A driven joint of an artificial hand passes its whole torque through one pin, 6.25 mm from the joint's axle: a bronze wheel 5 mm wide pushes on its middle, and the two cheeks of a fork carry its ends. The fork is 17 mm wide outside and 13.8 mm inside, with 3 mm reamed holes, and no more than 1 mm may stand out on either side because the next finger is close. The motor makes up to 1.57 N m, but a visitor who forces a finger open makes 4.9 N m; the pin must not creep out or turn, and 2,400 are needed a year.

Bending settles the material. A visitor's 4.9 N m puts 4.9 / 0.00625 = 784 N on the middle of the pin. With half of that at each cheek and a 6.45 mm arm, a 3 mm pin sees about 950 MPa. Soft stainless would stay bent, so I use stainless 420, turned, hardened and ground. At the motor's own peak the stress is only about 310 MPa.

The pin goes right through both cheeks. Most of it is 2.99 mm, an easy push through the reamed holes. The last 1.4 mm under the head is 3.02 mm and presses into one cheek, which stops it turning.

The head is 4.2 mm across and only 0.5 mm thick. The other end has an M1.6 thread for a flat screw that keeps the pin from backing out. That end stands 0.05 mm proud of the cheek, so the screw tightens on the pin and doesn't pinch the fork.

CAD program (FreeCAD, mm):

```python
"""Cross pin."""

import FreeCAD as App
import Part
from FreeCAD import Vector

PIN_PRESS = 0.02
AXLE_D = 3
AXLE_TAP = (3.6, 4.4)
END_PLAY = 0.05
AXLE_SEAT = 1.4  # so much of an axle, under its head, is pressed into the fork: it can't turn with its screw
CROSS_PIN_D, CROSS_PIN_SLIP, CROSS_PIN_HEAD = AXLE_D, 0.01, (4.2, 0.5)  # it bends with 310 MPa at peak torque
FORK_W = 17


def half_section(points):
    """The sketch of a turned piece from radii and heights."""
    points = [Vector(r, 0, z) for r, z in points]
    return Part.Face(Part.makePolygon(points + points[:1]))


CROSS_PIN = (FORK_W, CROSS_PIN_D - CROSS_PIN_SLIP, CROSS_PIN_HEAD)


def axle_outside(width, d, head):
    r, seat, end = d / 2, (AXLE_D + PIN_PRESS) / 2, width / 2 + END_PLAY
    return [(r - 0.15, end), (r, end - 0.3), (r, AXLE_SEAT + 0.1 - width / 2), (seat, AXLE_SEAT - width / 2), (seat, -width / 2),
            (head[0] / 2, -width / 2), (head[0] / 2, -width / 2 - head[1])]


def axle(width, d, head):
    """A headed pin with an M1.6 thread in its end."""
    outside = axle_outside(width, d, head)
    end = Vector(0, 0, outside[0][1])
    down = Vector(0, 0, -1)
    section = half_section([(0, outside[0][1]), *outside, (0, outside[-1][1])])
    pin = section.revolve(Vector(0, 0, 0), Vector(0, 0, 1), 360)
    pin = pin.cut(Part.makeCylinder(1.6 / 2, AXLE_TAP[0], end, down))
    pin = pin.cut(Part.makeCylinder(1.25 / 2, AXLE_TAP[1], end, down))
    return pin.removeSplitter()


result = axle(*CROSS_PIN)
Part.show(result)
```
